- Sits between two wrist joints of a robot and sets them 25.3 mm apart, face to face.
- Lower neighbour, the datum: a port with a 62 mm bore, 5.5 mm deep. Ten loose M3 hexagon screws with 7 mm washers stand in it on a 71 mm circle, the first at 18°. The spacer passes over them and locks by a 10° twist.
- An M3 locating screw points inward at 108°, 2.75 mm behind that face.
- A spanner must reach the heads from the side, within 9 mm of the face. A ring of 82 mm bore then covers the gap.
- Upper neighbour: a flange with the same screw circle and twist, a 61.9 x 5 mm spigot, and a 4 mm rim under M3 x 10 screws. It too is held by an M3 locating screw at 108°.
- Torque: 38 N m lasting, 70 N m peak.
- Three 1.8 mm leads pass through.
- Yearly: 100.

One end has to enter a port and the other has to be one. So the spacer has a keyhole flange below and a threaded port above, turned from thick 6061-T6 tube, with the keyholes milled and the threads tapped.

The lower end has a 61.9 mm spigot, notched for the locating screw, and a 4 mm flange with ten keyholes, 7.5 mm wide for the washers. A 5 mm groove behind it lets the spanner in.

From 9 mm upward the body is 85 mm across and solid enough for the upper threads. The screws go in 5.5 mm and the threads are 6.25 mm deep. A 62 mm bore takes the next spigot, and a radial M3 thread its locating screw.

The bore is 52 mm, which leaves 4.5 mm of wall at the groove. In bending, 70 N m gives 70,000 / 10,500 = 7 MPa there, so the threads set the size, not the strength.

The part in build123d (millimetres):

```python
"""Wrist spacer."""

import math
from dataclasses import dataclass
from build123d import *

DOWN = (0, 0, -1)
ON, UNDER = (Align.CENTER, Align.CENTER, Align.MIN), (Align.CENTER, Align.CENTER, Align.MAX)
PITCH = {2.5: 0.45, 3: 0.5, 4: 0.7, 5: 0.8, 6: 1, 8: 1.25, 10: 1.5, 12: 1.75, 16: 1, 20: 1.5, 21.8: 1.8, 22: 1, 24: 1, 28: 1.8, 32: 1.5, 80: 2.3}
CLEAR = {2.5: 2.9, 3: 3.4, 4: 4.5, 5: 5.5, 6: 6.6, 8: 9, 10: 11}
TWIST_PLAY = 0.1
LEAD_IN = 0.5
REAMED, REAMER_ROOM = 0.1, 0.6  # what a reamer takes off a side, and the drilled hole under its tip
WRIST_OFFSET = 127.8
GEAR_EFFICIENCY = 0.75


@dataclass(frozen=True)
class Rear:
    """What stands behind the motor: rotor bearing, brake, encoders and driver"""

    name: str
    bearing: tuple  # number, bore, outside, width, inner ring's outside
    shaft_bore: float
    tube: tuple  # cable tube: outside, wall
    tube_bearing: tuple  # round the tube's rear end: number, bore, outside, width, inner ring's outside
    star: tuple  # radii of root and tips; width of a claw, carried on to the axis; radius of its blend
    flats: float  # across the two flats that drive the clutch washers
    clutch: tuple  # outside of the washers, fitted height of the disc spring
    pin_radius: float
    ring_d: float
    pillar_radius: float
    pillar_m: float
    plate_d: float
    board_d: float
    lead_hole: tuple  # radius of its place, diameter
    motor_plug: tuple  # pitch, thickness, hole of a pin, amperes
    sleeve: float  # length of the plug's sleeve
    dowel_radius: float
    wire: float  # outside of the 48 V leads
    mouths: tuple  # x of the terminals' mouths, beside the board's middle and by its notch

    tail = property(lambda rear: rear.bearing[1] - 1)
    plate_bore = property(lambda rear: rear.clutch[0] + 2)


WRIST = Rear("Wrist", (6803, 17, 26, 5, 19.9), 12.6, (12, 2), (6800, 10, 19, 5, 12.8), (11, 21.5, 7, 4), 14.8, (28, 0.8), 20, 26, 33, 3, 76, 75, (26.5, 5.5), (4.6, 5.5, 1.4, 15), 16.5, 29, 1.8, (-10, 28.5))


@dataclass(frozen=True)
class Reducer:
    """A hollow strain wave unit of the high-torque kind, with its own crossed roller bearing"""

    size: int
    flange: tuple  # diameter, thickness, bolt circle, screws, thread, screw length
    body: tuple  # diameter, depth behind the seat
    output: tuple  # diameter, height before the seat, bolt circle, screws, thread, screw length
    input: tuple  # diameter, length behind the body, bolt circle, thread, screw length
    shaft: tuple  # outside, bore
    ratio: int
    torque: tuple  # allowed as a lasting average, repeated peak
    grams: tuple  # case, output, wave generator, rollers, seal


@dataclass(frozen=True)
class Motor:
    """A frameless 48 V torque motor"""

    d: float
    stack: float
    end_turns: float
    gap_d: float
    bore: float
    slots: int
    poles: int
    torque: tuple  # rated, peak
    rpm: int
    grams: tuple  # stack, windings, rotor


@dataclass(frozen=True)
class Module:
    """One size of joint. Its z runs from the coupling face to the cap, and its side port looks along x."""

    name: str
    d: float
    wall: float
    front: float  # width of the coupling's gap, where the housing begins
    port_d: float
    port_x: float
    port_z: float
    rim_z: float  # the slanted rear rim, on the axis
    top: float
    rim: float  # thickness of the keyhole flange
    hub: float
    pilot: tuple  # diameter, length
    bolts: tuple  # bolt circle, count, thread, length, keyhole
    locator: tuple  # thread, length
    window: float
    stack_z: float
    deck: float
    upper_pillar: float
    speed: float
    disc_spring: tuple  # thickness, free height, newtons as fitted
    reducer: Reducer
    motor: Motor
    rear: Rear
    lead_slot: float = 0  # how far the way of the motor's leads is drawn out, to lie over the end turns

    seat = property(lambda s: s.hub + s.reducer.output[1])
    body_end = property(lambda s: s.seat + s.reducer.body[1])
    input_end = property(lambda s: s.body_end + s.reducer.input[1])
    stack_end = property(lambda s: s.stack_z + s.motor.stack)
    recess = property(lambda s: s.deck - RECESS)
    lip = property(lambda s: s.recess - LIP)
    bearing_z = property(lambda s: s.lip - WASHER - s.rear.bearing[3])
    plate_top = property(lambda s: s.deck + PLATE)
    board_z = property(lambda s: s.plate_top + PILLAR)
    boss_z = property(lambda s: s.board_z + BOARD + s.upper_pillar)
    shaft_end = property(lambda s: s.plate_top + ENCODER)
    clutch_z = property(lambda s: s.plate_top + CLUTCH_Z)
    tube_end = property(lambda s: s.plate_top + LOWER_PILLAR + s.rear.tube_bearing[3] + 1)
    rated = property(lambda s: min(s.reducer.torque[0], round(s.motor.torque[0] * s.reducer.ratio * GEAR_EFFICIENCY)))
    flange_d = property(lambda s: s.d - 4 * COVER)
    sleeve_r = property(lambda s: s.motor.d / 2 + s.wall + 1)
    room_r = property(lambda s: s.d / 2 - s.wall)


SMALL = Module("Small", 88, 3.5, 9, 85, 48.5, 54, 97, 128, 4, 8, (62, 5), (71, 10, 3, 10, 7.5), (3, 12), 16, 55, 85, 8, 180, (0.4, 1.1, 120),
               Reducer(17, (80, 7, 74, 12, 3, 12), (62, 21), (52, 15, 40, 12, 3, 12), (30, 5, 25, 2.5, 8), (24, 19), 100, (51, 70), (535, 170, 90, 9, 3)),
               Motor(60, 10, 4.5, 43, 33, 18, 20, (0.5, 1.3), 4000, (68, 70, 54)), WRIST)
COVER = 1.5
TWIST = 10
SPIGOT_WALL = 3
RECESS, LIP, WASHER, PLATE, PILLAR, BOARD, ENCODER = 5, 2.5, 0.8, 4, 20, 1.6, 4  # stack behind the motor
LOWER_PILLAR = 11
STAR = 2
STAR_GAP = 1.5
CLUTCH_WASHER = 1
CLUTCH_Z = -PLATE - STAR_GAP - STAR - CLUTCH_WASHER
SPACER = WRIST_OFFSET - SMALL.port_z - SMALL.port_x


def sin(a):
    return math.sin(math.radians(a))


def cos(a):
    return math.cos(math.radians(a))


def polar(r, angle, z=0):
    return (r * cos(angle), r * sin(angle), z)


def circle_of(pcd, count, z=0, start=None):
    """Evenly spaced places; the first lies half a step off x, unless start is given."""
    return [polar(pcd / 2, (180 / count if start is None else start) + 360 * k / count, z) for k in range(count)]


def facing(point, way):
    """A place whose z looks along way."""
    return Plane(origin=point, z_dir=way).location


def half_section(points):
    """The face to revolve about z, through (r, z); (r, z, radius) is reached by an arc."""
    with BuildSketch(Plane.XZ) as face:
        with BuildLine():
            for a, b in zip(points, [*points[1:], points[0]]):
                RadiusArc(a[:2], b[:2], b[2]) if len(b) > 2 else Line(a[:2], b[:2])
        make_face()
    return face.sketch


@dataclass(frozen=True)
class Holes:
    """Holes from the points at, along way. A tapped one has d as its thread and depth as the thread's; if blind, its core goes on."""

    at: list
    way: tuple
    d: float
    depth: float
    tapped: bool = False
    through: bool = False
    reamed: bool = False
    sink: float = 0
    fine: float = 0  # a pitch other than the usual one

    pitch = property(lambda h: h.fine or PITCH[h.d])
    core = property(lambda h: round(h.d - h.pitch, 2))
    core_depth = property(lambda h: h.depth + (0 if h.through else 1.6 * h.pitch))


def tapped(at, way, m, engaged):
    """A blind thread for a screw that goes in so far."""
    return Holes(at, way, m, engaged + 1.5 * PITCH[m], tapped=True)


def tapped_through(at, way, m, depth):
    return Holes(at, way, m, depth, tapped=True, through=True)


def drill(*patterns):
    for holes in patterns:
        with Locations(*[facing(p, holes.way) for p in holes.at]):
            Cylinder(holes.d / 2, holes.depth, align=ON, mode=Mode.SUBTRACT)
            if holes.tapped and not holes.through:
                Cylinder(holes.core / 2, holes.core_depth, align=ON, mode=Mode.SUBTRACT)
            if holes.reamed and not holes.through:
                Cylinder(holes.d / 2 - REAMED, holes.depth + REAMER_ROOM, align=ON, mode=Mode.SUBTRACT)
            if holes.sink:
                Cone(holes.sink / 2, holes.d / 2, (holes.sink - holes.d) / 2, align=ON, mode=Mode.SUBTRACT)


STEEL_WASHER = {3: (7, 0.5), 5: (10, 1), 6: (12, 1.6)}  # outside, thickness


def locator_angle(s):
    return 360 / s.bolts[1] * math.ceil(s.bolts[1] / 4)


def locator_z(s):
    return 2.5 - s.pilot[1] - (0.25 if s.locator[0] == 3 else 0)


def port_holes(s, at=Pos()):
    """The ring of threads in a port's face, and the locating screw's thread in its rim."""
    pcd, count, m, length, _ = s.bolts
    angle, place = locator_angle(s), lambda p: tuple((at * Pos(p)).position)
    way = lambda v: tuple(Vector(place(v)) - at.position)
    return (tapped([place(p) for p in circle_of(pcd, count)], way(DOWN), m, length - STEEL_WASHER[m][1] - s.rim),
            tapped_through([place(polar(s.port_d / 2 + 1, angle, locator_z(s)))], way(polar(-1, angle)), s.locator[0], (s.port_d - s.pilot[0]) / 2 + 1.5))


def pilot_bore(s, z=0):
    """(r, z) of a port's pilot bore, from its mouth inward."""
    r = s.pilot[0] / 2
    return [(r + LEAD_IN, z), (r, z - LEAD_IN), (r, z - s.pilot[1] - 0.5)]


def spigot_and_rim(s):
    """(r, z) outside a keyhole flange, from the spigot's tip to the back of the rim."""
    r = (s.pilot[0] - TWIST_PLAY) / 2
    return [(r - LEAD_IN, -s.pilot[1]), (r, LEAD_IN - s.pilot[1]), (r, 0), (s.flange_d / 2 - LEAD_IN, 0), (s.flange_d / 2, LEAD_IN), (s.flange_d / 2, s.rim)]


def cut_keyholes(s):
    """Keyholes for the hexagon heads, and the notch that the locating screw enters"""
    pcd, count, m, _, wide = s.bolts
    with BuildSketch() as keyholes:
        for k in range(count):
            angle = 360 * (k + 0.5) / count
            SlotArc(Edge.make_circle(pcd / 2, start_angle=angle, end_angle=angle + TWIST), CLEAR[m])
            with Locations(polar(pcd / 2, angle + TWIST)):
                Circle(wide / 2)
    extrude(keyholes.sketch, s.rim, mode=Mode.SUBTRACT)
    with Locations(Rot(0, 0, locator_angle(s)) * Pos(s.pilot[0] / 2 - 4, 0, -0.5)):
        Box(12, s.locator[0] + 0.1, s.pilot[1], align=UNDER, mode=Mode.SUBTRACT)


SPACER_OUTSIDE = [*spigot_and_rim(SMALL), (SMALL.pilot[0] / 2 - 0.5, SMALL.rim), (SMALL.pilot[0] / 2 - 0.5, SMALL.front), (SMALL.port_d / 2, SMALL.front), (SMALL.port_d / 2, SPACER)]
SPACER_INSIDE = [*pilot_bore(SMALL, SPACER), (SMALL.pilot[0] / 2 - SPIGOT_WALL - 2, pilot_bore(SMALL, SPACER)[-1][1]), (SMALL.pilot[0] / 2 - SPIGOT_WALL - 2, -SMALL.pilot[1])]

with BuildPart() as spacer:
    revolve(half_section(SPACER_OUTSIDE + SPACER_INSIDE), Axis.Z)
    cut_keyholes(SMALL)
    drill(*port_holes(SMALL, Pos(0, 0, SPACER)))

result = spacer.part
```
